- Lower plate of a turning drum. It locates sixteen upright tubes and passes the drum's weight to its lower bearing.
- Datum: drum axis and the plate's top face; 0° lies along one tall rib.
- Tubes: 160 outside, 153.6 bore, on radius 480 at 11.25° and every 22.5° on. Carriers pass through, so the bore must stay open.
- Bearing unit on top: pilot 110, four M14 bolts on radius 69 at 22.5° and every 90° on.
- Ribs on top, 12.7 thick, held by M6 screws and studs from below: eight tall ones at 0°, 45° and so on, screws at radii 135 and 564; eight low ones halfway between, screws at 400 and 555.
- Below: a track 15.3 under the datum, radii 380 to 580.
- Load: 1.9 kN in all; each low rib presses down with 140 N.
- The tubes must run true to the bearing.
- Twelve needed yearly.

Running true decides how this plate is made. The outline and plain holes are laser-cut from 6.35 mm 6061. The sixteen tube seats and the pilot bore are then routed in one set-up, so their positions share one zero.

Each seat is 160.8 across and 3 deep, over a 153.6 hole that leaves a ledge under the tube wall. Neighbouring seats are 26.5 mm apart, enough for a 12.7 rib between them. The pilot bore is 110.05, with a small lead-in.

The plate is 1,160 across, 19.6 mm beyond the seats. Eight windows between the tall ribs, inside the tubes' circle, take out about 2 kg where little load runs. The rim is chamfered 0.5 on both faces because hands reach it.

The part in FreeCAD (millimetres):

```python
"""Drum bottom plate. z = 0 is its underside, so the datum face lies at z = 6.35; 0° is +x."""

import math
import FreeCAD as App
import Part
from FreeCAD import Vector

TUBE_D = 160  # 160 mm pneumatic conveying tube
TUBE_WALL = 3.2
BORE = TUBE_D - 2 * TUBE_WALL
LEAD_IN = 0.5
EDGE_BREAK = 0.5
PLACES = 16
STEP = 360 / PLACES
PITCH_R = 480
CLEAR = {3: 3.4, 4: 4.5, 5: 5.5, 6: 6.6, 8: 9, 10: 11, 12: 13, 14: 15}
DRUM_R, DRUM_T = 580, 6.35
RIB_POST = 32
RIB_IN = 115
RIB_CORE = 40
RIB_SCREW_R = (RIB_IN + RIB_CORE / 2, DRUM_R - RIB_POST / 2)
LOW_SCREW_R = (400, 555)
SEAT_D = TUBE_D + 0.8
SEAT_DEPTH = 3
WINDOW_R, WINDOW_WEB, WINDOW_FILLET = (160, 310), 60, 20
UCF_PCD = 138
UCF_PILOT = 110
PILOT_PLAY = 0.05
PILOT_SEAT, PILOT_CUT = UCF_PILOT + PILOT_PLAY, UCF_PILOT - 4
UCF_BOLTS = [(UCF_PCD / 2, STEP + 90 * k) for k in range(4)]


def polar(r, angle):
    return r * math.cos(math.radians(angle)), r * math.sin(math.radians(angle))


def mirrored(half):
    """An outline from its half on the +y side."""
    return [(x, -y) for x, y in half] + half[::-1]


def bore_holes(piece, z, points, d, depth):
    """Flat-bottomed holes that go down into the piece from height z."""
    return piece.cut([Part.makeCylinder(d / 2, depth, Vector(x, y, z - depth)) for x, y in points])


def lead_in(piece, z, d):
    return piece.cut(Part.makeCone(d / 2 - LEAD_IN, d / 2 + LEAD_IN, 2 * LEAD_IN, Vector(0, 0, z - 2 * LEAD_IN)))


def break_outline(disc, size):
    """Chamfer the outer edges of both end faces of a disc along z."""
    return disc.makeChamfer(size, [e for e in disc.Edges if isinstance(e.Curve, Part.Circle)])


CHAMBERS = [polar(PITCH_R, (k + 0.5) * STEP) for k in range(PLACES)]
TALL_SCREWS = [polar(r, 2 * k * STEP) for k in range(PLACES // 2) for r in RIB_SCREW_R]
LOW_SCREWS = [polar(r, (2 * k + 1) * STEP) for k in range(PLACES // 2) for r in LOW_SCREW_R]


def drum_plate():
    plate = break_outline(Part.makeCylinder(DRUM_R, DRUM_T), EDGE_BREAK)
    plate = bore_holes(plate, DRUM_T, [(0, 0)], PILOT_CUT, DRUM_T)
    plate = bore_holes(plate, DRUM_T, CHAMBERS, BORE, DRUM_T)
    return bore_holes(plate, DRUM_T, [polar(*p) for p in UCF_BOLTS], CLEAR[14], DRUM_T)


def bottom_plate():
    inner, outer = WINDOW_R

    def edge(x):
        return x * math.tan(math.radians(STEP)) - WINDOW_WEB / 2 / math.cos(math.radians(STEP))

    corners = mirrored([(inner, edge(inner)), (outer - WINDOW_FILLET, edge(outer - WINDOW_FILLET))])
    outline = Part.makePolygon([Vector(x, y, 0) for x, y in corners + corners[:1]])
    window = Part.Face(outline).extrude(Vector(0, 0, DRUM_T))
    window = window.makeFillet(WINDOW_FILLET, [e for e in window.Edges if e.BoundBox.ZLength > DRUM_T / 2])

    plate = bore_holes(drum_plate(), DRUM_T, TALL_SCREWS + LOW_SCREWS, CLEAR[6], DRUM_T)
    return plate.cut([window.rotated(Vector(0, 0, 0), Vector(0, 0, 1), (2 * k + 1) * STEP) for k in range(PLACES // 2)])


def drum_seats(piece, z):
    """The chambers' seats and the bearing's pilot bore, all cut in one set-up."""
    piece = bore_holes(piece, z, CHAMBERS, SEAT_D, SEAT_DEPTH)
    piece = bore_holes(piece, z, [(0, 0)], PILOT_SEAT, DRUM_T)
    return lead_in(piece, z, PILOT_SEAT)


result = drum_seats(bottom_plate(), DRUM_T).removeSplitter()
Part.show(result)
```
